At each corner of a welded deck frame, two legs of a motion platform push up through a steel pad. The member wanted here closes the frame's short side and takes most of that push.

- Length: between two solid bars, 257 mm apart on its centreline. The joint faces lie 30° from square, with the outer side the longer.
- Height: 40 mm, between an 8 mm deck plate above and a 12 mm pad below. Both are welded to it.
- Load: 17 kN upward at 70 mm either side of its middle.
- The welds seal both ends. The frame is then stress-relieved at 600 °C.
- Keep it light, since the deck is moving mass.
- 90 a year.

Light and 40 mm high points to square tube, 40 × 40 × 4 in S235, sawn at 30° to 280 mm on the outside and 234 inside.

Taken alone, as a beam resting on its ends 128 mm from the middle, it sees 17,000 × 58 / 5,900 = 167 MPa. That is below the 235 MPa yield, and the plate and pad welded above and below share the load in truth. Solid bar would weigh nearly three times as much for strength that is not needed here.

The sealed ends are the trap. Air shut in a tube and heated to 600 °C roughly triples its pressure, and while the last weld is closed it blows through the molten metal. A 4 mm hole through one wall lets it out. I put it in the middle of the short, inner side, where it is away from the welds at the ends and hidden from view.

CAD program (CadQuery, mm):

```python
"""Short rim."""

import math
import cadquery as cq

DECK_W = 280
RIM = 40
RIM_WALL = 4
RIM_R = 6
RIM_MITRE = 30
RIM_VENT = 4  # lets each tube of the deck breathe while it is welded and stress-relieved


def mitred_tube(side, wall, radius, length, mitre):
    """Square tube along x, or bar if it has no wall, mitred at both ends; its long side faces -y."""
    slant = side * math.tan(math.radians(mitre))
    tube = cq.Workplane("XY").box(length + 2 * slant, side, side).edges("|X").fillet(radius)
    if wall:
        bore = (
            cq.Workplane("XY")
            .box(length + 2 * slant, side - 2 * wall, side - 2 * wall)
            .edges("|X")
            .fillet(radius - wall)
        )
        tube = tube.cut(bore)
    mitres = (
        cq.Workplane("XY")
        .polyline([
            (-length / 2 - slant, -side),
            (length / 2 + slant, -side),
            (length / 2 - slant, side),
            (-length / 2 + slant, side),
        ])
        .close()
        .extrude(side, both=True)
    )
    return tube.intersect(mitres)


RIM_SLANT = RIM * math.tan(math.radians(RIM_MITRE))
SHORT_RIM_L = DECK_W - RIM_SLANT
length = SHORT_RIM_L

blank = mitred_tube(RIM, RIM_WALL, RIM_R, length, RIM_MITRE)
vent = cq.Workplane("XZ", origin=(0, RIM / 2, 0)).circle(RIM_VENT / 2).extrude(RIM_WALL)

result = blank.cut(vent)
```
